Design the jamb-side half of a fire exit latch: the piece that holds the roller on which the door's bolt bears.

- Jamb: flat steel, with two M6 threads 70 mm apart, one above the other. The screws are class 8.8, and their pan heads are 12 mm across. The flat ends 12 mm from the screws' line on the leaf side.
- Roller: 12 mm diameter, 32 mm long, on needle bearings. Its axis is upright, 11 mm off the jamb, midway between the screws.
- Pin: hardened stainless 420 dowel, 5 mm h6 × 45 mm, fixed in your part.
- Bolt: it sweeps over the roller, and on a slightly dropped door beside it too, so nothing there may stand as high as the roller.

Fitters need 2 mm of adjustment toward and away from the leaf. The bolt presses with 1,200 N, of which 1,000 N acts in that direction. The pin must stay in during a 60-minute fire. 3,000 a year.

Plate and two lugs in one piece avoid a weld beside the pin's seats, so the strike is investment cast in 304 stainless steel.

The plate is 93 × 24 × 4 mm; half its width is the 12 mm of flat available with the screws in mid-slot. Slots 4 mm longer than wide give the 2 mm of adjustment each way. Two M6 screws tightened to 9 N m clamp with about 15 kN, and at friction 0.15 that holds 2.2 kN against 1,000 N.

The lugs are 6.5 mm thick and stand 33 mm apart, which leaves 0.5 mm at each end of the roller. They taper from the plate's full width to a nose concentric with the roller and 1 mm lower, so a dropped door's bolt rides over them.

The pin's seat is reamed to 4.97 mm for a press fit. In a fire 304 grows faster than the pin and the fit opens. The pin therefore ends 0.5 mm inside each lug, and the metal round it is staked over to a 3.8 mm mouth.

CAD program (FreeCAD, mm):

```python
"""Strike. Both lugs are staked over the roller's pin, which so stays in when a fire opens its press fit."""

import FreeCAD as App
import Part
from FreeCAD import Vector

M6 = 6.6
FIXING_PITCH = 70  # between the two screws
DOWEL_SEAT = 4.97
STRIKE_L = 93
STRIKE_W = 24
STRIKE_T = 4
LUG_W = 6.5
LUG_R = 5
ROLLER_L = 32
ROLLER_OUT = 11
ROLLER_PIN_L = 45
LUG_END = (ROLLER_L + 1) / 2 + LUG_W
STAKED_D, STAKE_MARK = 3.8, (7, 6, 0.4)  # the staked mouth of a lug, and the ring punch's mark round it
LUG_APEX = ROLLER_OUT + 8  # the lug's rounded nose is then concentric with the roller


def slot(y):
    r, z = M6 / 2, 4 / 2
    edges = [
        Part.Arc(Vector(0, y - r, z), Vector(0, y, z + r), Vector(0, y + r, z)),
        Part.LineSegment(Vector(0, y + r, z), Vector(0, y + r, -z)),
        Part.Arc(Vector(0, y + r, -z), Vector(0, y, -z - r), Vector(0, y - r, -z)),
        Part.LineSegment(Vector(0, y - r, -z), Vector(0, y - r, z)),
    ]
    face = Part.Face(Part.Wire([e.toShape() for e in edges]))
    return face.extrude(Vector(-STRIKE_T, 0, 0))


def strike_casting():
    """It lies on the jamb at x = 0, and y is up. The roller stands proud of the lugs, so that the bolt of a dropped leaf passes over them."""
    strike = Part.makeBox(
        STRIKE_T, STRIKE_L, STRIKE_W, Vector(-STRIKE_T, -STRIKE_L / 2, -STRIKE_W / 2)
    )
    corners = [e for e in strike.Edges if e.BoundBox.XLength > STRIKE_T / 2]
    strike = strike.makeFillet(6, corners)
    for s in (-1, 1):
        strike = strike.cut(slot(s * FIXING_PITCH / 2))

    outline = Part.makePolygon([
        Vector(-STRIKE_T, 0, -STRIKE_W / 2),
        Vector(-STRIKE_T, 0, STRIKE_W / 2),
        Vector(-LUG_APEX, 0, 0),
        Vector(-STRIKE_T, 0, -STRIKE_W / 2),
    ])
    lug = Part.Face(outline).extrude(Vector(0, LUG_W, 0))
    apex = min(lug.Edges, key=lambda e: e.CenterOfMass.x)
    lug = lug.makeFillet(LUG_R, [apex])
    for y in (-LUG_END, LUG_END - LUG_W):
        strike = strike.fuse(lug.translated(Vector(0, y, 0)))
    return strike


def strike_blank():
    bore = Part.makeCylinder(
        DOWEL_SEAT / 2,
        2 * (LUG_END + 1),
        Vector(-ROLLER_OUT, LUG_END + 1, 0),
        Vector(0, -1, 0),
    )
    return strike_casting().cut(bore)


def rings(outer, inner, height):
    """One ring in the outer end of each lug, round the pin."""
    base, inward = Vector(-ROLLER_OUT, LUG_END, 0), Vector(0, -1, 0)
    ring = Part.makeCylinder(outer / 2, height, base, inward).cut(
        Part.makeCylinder(inner / 2, height, base, inward)
    )
    return ring.fuse(ring.mirror(Vector(0, 0, 0), Vector(0, 1, 0)))


strike = (
    strike_blank()
    .fuse(rings(DOWEL_SEAT, STAKED_D, LUG_END - ROLLER_PIN_L / 2))
    .removeSplitter()
    .cut(rings(*STAKE_MARK))
)

result = strike
Part.show(result)
```
